- Closes the gear case of a robot's wrist and keeps its grease in.
- Datum: the wrist's tilt axis on the housing's machined top; x forward, the forearm toward −x.
- The case's bore is 92 mm. The housing's top is round, 108 across, and runs back along the neck as a flat a little over 80 mm wide, which ends at a 5 mm step up at x −101.
- M3 threads in the housing: six on a 100 circle at ±24°, ±72° and ±120°, one at x −96.
- A 1 mm rubber gasket lies between.
- Gears and screw heads all end below the housing's top.
- Old grease leaves through a screw plug here, M10 and 7 mm long, at x −70.
- Oil mist and knocks from outside.
- 3,000 a year.

A lid with a thin rim, a shallow dome and one thick spot for a thread is quick to cast and slow to mill, and 3,000 a year pay for the die. A380 fills 3 mm walls and holds the plug's thread, which plastic would not do for long.

The outline is a drop: 54 mm radius over the gear case, narrowing to 24 mm round the rear screw. It ends 1 mm short of the neck's step. Where the round top meets the neck, the rim overhangs the flat by up to 3 mm, which still leaves the gasket about 7 mm of land. The flat rim is 3 mm thick and gives the M3 heads an 8 mm shelf. Its edge leans in by 0.2 mm for draft.

The dome rises to 8 mm because the plug needs 7 mm of thread. The boss round that thread hangs down inside and stops 1 mm above the seat, so grease can pass under it to the plug. The rest is hollowed to about 3 mm. Holes and thread are drilled and tapped after casting, and the outside is painted.

The part in build123d (millimetres):

```python
"""Wrist cover. z = 0 is its seat on the gasket, 1 mm above the housing's top."""

import functools
import math
from typing import NamedTuple
from build123d import *

STOCK = 2.5  # on cast faces that are machined
DRAFT = 2
LEAD = 0.5  # lead-in chamfer
RAMP, RAMP_ANGLE = 2, 30  # the lead-in of a bore that an O-ring enters
NOTCH_W = 3
PITCH = {3: 0.5, 4: 0.7, 5: 0.8, 6: 1, 8: 1.25, 10: 1.5, 12: 1.75, 16: 2}
CLEAR = {3: 3.4, 4: 4.5, 5: 5.5, 6: 6.6, 8: 9, 10: 11, 12: 14, 16: 18}
PX, NX, PY, NY, PZ, NZ = (Vector(v) for v in ((1, 0, 0), (-1, 0, 0), (0, 1, 0), (0, -1, 0), (0, 0, 1), (0, 0, -1)))


class Holes(NamedTuple):
    """Like holes in one face. kind: clear (through), tap, tap through, ream or countersink; sink: a counterbore's diameter and depth;
    reach: how deep the drill goes on behind a port's thread."""
    name: str
    at: list
    out: Vector
    d: float
    depth: float
    kind: str = "clear"
    sink: tuple = ()
    reach: float = 0


class Seat(NamedTuple):
    """A stepped bore: (diameter, depth) from the mouth inward; cored: the cast hole that it starts from; floor: the hole in its cast floor;
    fits: the steps that are H7, if not all; tapped: the step that is a fine thread; ramp: an O-ring enters it."""
    name: str
    at: tuple
    out: Vector
    steps: list
    cored: float = 0
    floor: float = 0
    fits: tuple = ()
    tapped: float = 0
    ramp: bool = False


class Notch(NamedTuple):
    """A zero mark, cut from a point out through the rim of a machined face. Each axis has two, which line up at its zero."""
    name: str
    at: tuple
    out: Vector
    run: Vector
    depth: float = 1.5


class Pad(NamedTuple):
    """Faces that are milled flat: round (a diameter) or oblong (two sizes), with the height that is cut away."""
    name: str
    at: list
    out: Vector
    size: tuple
    high: float = STOCK + 1
    hollow: float = 0


def polar(r, angle):
    return r * math.cos(math.radians(angle)), r * math.sin(math.radians(angle))


def facing(at, out):
    """The plane at that point which looks along out."""
    return Plane(at, x_dir=PY if abs(out.X) > 0.9 else PX - out * out.X, z_dir=out)


def level(points, z):
    return [(p[0], p[1], z) for p in map(tuple, points)]


def corners(a, b):
    return [(a, b), (-a, b), (-a, -b), (a, -b)]


def oblong(x0, x1, y0, y1, r):
    return [(x0, y0, r), (x1, y0, r), (x1, y1, r), (x0, y1, r)]


LID_R, LID_TAIL, LID_RIM_T, LID_H = 54, -100, 3, 8
LID_SCREWS = [polar(50, a) for a in (-120, -72, -24, 24, 72, 120)] + [(LID_TAIL + 4, 0)]
LID_PLUG = (-70, 0)


def bends(points):
    """For each corner (x, y, radius): where its arc starts, its middle, where it ends, and the radius (positive to the left)."""
    out = []
    for before, here, after in zip(points[-1:] + points[:-1], points, points[1:] + points[:1]):
        p, r = Vector(here[:2]), here[2] if len(here) > 2 else 0
        u, v = (Vector(before[:2]) - p).normalized(), (Vector(after[:2]) - p).normalized()
        half = math.radians(u.get_angle(v)) / 2
        out.append((p + u * (r / math.tan(half)), p + (u + v).normalized() * (r / math.sin(half) - r), p + v * (r / math.tan(half)), math.copysign(r, v.cross(u).Z)) if r else (p, p, p, 0))
    return out


def outline(points, on=Plane.XY):
    """A sketch through corners (x, y) or (x, y, radius)."""
    arcs, edges = bends(list(points)), []
    for (a, m, b, r), following in zip(arcs, arcs[1:] + arcs[:1]):
        edges += [Edge.make_three_point_arc(a, m, b)] if r else []
        edges += [Edge.make_line(b, following[0])] if (following[0] - b).length > 1e-5 else []
    return on * Face(Wire(edges))


def lean(height, angle=DRAFT):
    return abs(height) * math.tan(math.radians(angle))


def slab(points, z0, z1, on=Plane.XY, mode=Mode.ADD):
    extrude(outline(points, on.offset(z0)), z1 - z0, dir=on.z_dir, mode=mode)


def spun(profile, on=Plane.XY, mode=Mode.ADD):
    """A profile of (radius, height) or (radius, height, fillet), revolved about the plane's normal."""
    revolve(outline(profile, Plane(on.origin, x_dir=on.x_dir, z_dir=-on.y_dir)), Axis(on.origin, on.z_dir), mode=mode)


def disc(d, z0, z1, on=Plane.XY, bore=0, mode=Mode.ADD):
    spun([(bore / 2, z0), (d / 2, z0), (d / 2, z1), (bore / 2, z1)], on, mode)


def drilled(holes):
    """The drill of a hole, and the depth of its full diameter."""
    if holes.kind.startswith("tap"):
        return round(holes.d - PITCH[holes.d] + 0.01, 1), holes.reach or holes.depth + (2 * PITCH[holes.d] if holes.kind == "tap" else 0)
    return (holes.d - 0.2, holes.depth + 1) if holes.kind == "ream" else (holes.d, holes.depth)


def lead_in(seat):
    """The length of a seat's lead-in, and its angle to the axis."""
    return (RAMP, RAMP_ANGLE) if seat.ramp else (LEAD, 45)


def machine(*cuts):
    """Cuts pads, seats, holes and notches out of the part that is being built."""
    for cut in cuts:
        if isinstance(cut, Notch):
            r = NOTCH_W / 2
            slab(oblong(-r, cut.run.length + r, -r, r, r), -cut.depth, LEAD, Plane(cut.at, cut.run, cut.out), Mode.SUBTRACT)
            continue
        with BuildPart(mode=Mode.PRIVATE) as tool:
            if isinstance(cut, Pad) and len(cut.size) == 1:
                disc(cut.size[0], 0, cut.high)
            elif isinstance(cut, Pad):
                slab([(x, y, 10) for x, y in corners(cut.size[0] / 2, cut.size[1] / 2)], 0, cut.high)
            elif isinstance(cut, Seat):
                r, tops = cut.steps[0][0] / 2, [lead_in(cut)[0]] + [depth for _, depth in cut.steps]
                spun([(0, 0), (r + lean(*lead_in(cut)), 0), *[(d / 2, -z) for (d, depth), top in zip(cut.steps, tops) for z in (top, depth)], (0, -tops[-1])])
            else:
                r, (drill, deep) = cut.d / 2, drilled(cut)
                mouth = [(cut.sink[0] / 2, 0), *([] if cut.kind == "countersink" else [(cut.sink[0] / 2, -cut.sink[1])]), (r, -cut.sink[1])] if cut.sink else []
                point = [(drill / 2, -cut.depth), (drill / 2, -deep), (0, -deep - lean(drill / 2, 20))] if cut.kind in ("tap", "ream") else [(0, -deep)]
                spun([(0, LEAD), ((mouth or [(r,)])[0][0], LEAD), *mouth, (r, -cut.depth), *point])
        add([facing(p, cut.out) * tool.part.solid() for p in ([cut.at] if isinstance(cut, Seat) else cut.at)], mode=Mode.SUBTRACT)


def lid_plan(by, z):
    """The wrist cover's drop-shaped outline, drawn in by so much."""
    r, small, tail = LID_R - by, 24 - by, LID_TAIL + 24
    a = 90 + math.degrees(math.asin((r - small) / -tail))
    big = [Vector(*polar(r, t), z) for t in (-a, 0, a)]
    tip = [Vector(*polar(small, t), z) + (tail, 0, 0) for t in (a, 180, -a)]
    return Face(Wire([Edge.make_three_point_arc(*big), Edge.make_line(big[2], tip[0]), Edge.make_three_point_arc(*tip), Edge.make_line(tip[2], big[0])]))


@functools.cache
def wrist_cover_body(wall=0):
    with BuildPart() as lid:
        loft([lid_plan(8, -1 if wall else LID_RIM_T), lid_plan(17 + wall / 2, LID_H - wall)])
        fillet(lid.edges().group_by(Axis.Z)[-1], 8 - wall)
        if wall:
            spun([(0, LID_H - 7), (8, LID_H - 7), (9, LID_H), (0, LID_H)], Plane((*LID_PLUG, 0)), Mode.SUBTRACT)
        else:
            loft([lid_plan(0, 0), lid_plan(0.2, LID_RIM_T)])
    return lid.part


LID_CUTS = [Holes("screws", level(LID_SCREWS, LID_RIM_T), PZ, CLEAR[3], LID_RIM_T), Holes("grease", [(*LID_PLUG, LID_H)], PZ, 10, 7, "tap through")]

with BuildPart() as cover:
    add(wrist_cover_body())
    add(wrist_cover_body(LID_RIM_T), mode=Mode.SUBTRACT)
    machine(*LID_CUTS)

result = cover.part
```
